- Joins a drone's landing leg to the frame; a damaged leg must come off with hand tools.
- Datum: the pivot's centre, with distances measured down the leg. The leg leans 30 degrees outboard.
- Frame: a tongue 8 mm thick, which ends 26 mm below the pivot. It has an 8 mm hole at the pivot and a 4.1 mm hole 19 mm below it. An 8 mm rod and an M4 bolt pass through both.
- Leg: a carbon fibre tube, 25 mm outside and 23 mm inside, whose upper end lies 52 mm down. A clamp closes round it from outside.
- Worst landing: 290 N upward at the foot, 302 mm down the leg.
- Mud and rain, -20 to 40 °C.
- 400 a year.

Across the leg the landing load is 290 × sin 30° = 145 N. At the tube's upper end, 250 mm from the foot, this bends the head with 36 N m.

I turn it from 6061 bar, and have it anodised before bonding, because bare aluminium corrodes against wet carbon fibre. A spigot 22.9 mm across and 36 mm long is bonded into the tube. It is bored to 20 mm to save mass, and is the weakest section: 36,000 / 493 = 73 MPa, against a yield of about 275.

Above a 26 mm shoulder, a milled slot of 8.2 mm takes the tongue. It ends 29 mm below the pivot, which is 42 mm below the top of the head, and clears the tongue's end by 3 mm. Flats 22 mm apart give rod and bolt square seats, and leave two cheeks of 6.9 mm. The rod's hole is reamed, because the leg locates on it. The bolt 19 mm below stops the leg from swinging, and carries 290 × 151 / 19 = 2.3 kN. The top is domed.

CAD program (FreeCAD, mm):

```python
"""Leg head."""

import FreeCAD as App
import Part
from FreeCAD import Vector

LEG_D = 25
LEG_WALL = 1
HEAD_D, HEAD_FLATS, HEAD_SLOT, HEAD_SHOULDER, HEAD_SPIGOT, HEAD_BOLT, ROD_D = 26, 22, 29, 52, 36, 19, 8
BULKHEAD_T = 8
Y = Vector(0, 1, 0)
Z = Vector(0, 0, 1)
LEAD_IN = 0.4


def drill(piece, holes):
    """Cuts these holes in the piece that is being built."""
    return piece.cut([Part.makeCylinder(d / 2, depth + 1, at + out * 0.5, -out) for at, out, d, depth in holes])


def lead_in(piece, holes):
    """Chamfers the mouths of these holes in the piece that is being built."""
    return piece.cut([Part.makeCone(d / 2 + LEAD_IN, d / 2 - LEAD_IN, 2 * LEAD_IN, at, -out) for at, out, d, depth in holes])


def turn(profile):
    """Revolves a profile of (radius, z) about z."""
    points = [Vector(r, 0, z) for r, z in profile]
    return Part.Face(Part.makePolygon(points + points[:1])).revolve(Vector(0, 0, 0), Z, 360)


HEAD_END = -HEAD_SHOULDER - HEAD_SPIGOT
SPIGOT = LEG_D / 2 - LEG_WALL - 0.05
LEG_HEAD = [(10, HEAD_END), (SPIGOT - 0.5, HEAD_END), (SPIGOT, HEAD_END + 0.5), (SPIGOT, -HEAD_SHOULDER), (HEAD_D / 2, -HEAD_SHOULDER), (HEAD_D / 2, 0), (0, 0),
            (0, -HEAD_SLOT - 5), (10, -HEAD_SLOT - 5)]
HEAD_HOLES = [(Vector(0, -HEAD_FLATS / 2, 0), -Y, ROD_D, HEAD_FLATS), (Vector(0, -HEAD_FLATS / 2, -HEAD_BOLT), -Y, 4.1, HEAD_FLATS)]


def head_cuts():
    """The slot for the frame's tongue, and a flat on each side."""
    width = BULKHEAD_T + 0.2
    pitch = (HEAD_FLATS + width) / 2
    cuts = []
    for y in (-pitch, 0, pitch):
        box = Part.makeBox(2 * HEAD_D, width, 2 * HEAD_SLOT, Vector(-HEAD_D, y - width / 2, -HEAD_SLOT))
        cuts.append(box.makeFillet(3.2, [e for e in box.Edges if e.BoundBox.XLength > HEAD_D]))
    return cuts


head = turn(LEG_HEAD)
head = head.fuse(Part.makeSphere(HEAD_D / 2, Vector(0, 0, 0), Z, 0, 90, 360)).removeSplitter()
head = head.cut(head_cuts())
head = drill(head, HEAD_HOLES)
head = lead_in(head, HEAD_HOLES[:1])

result = head.removeSplitter()
Part.show(result)
```
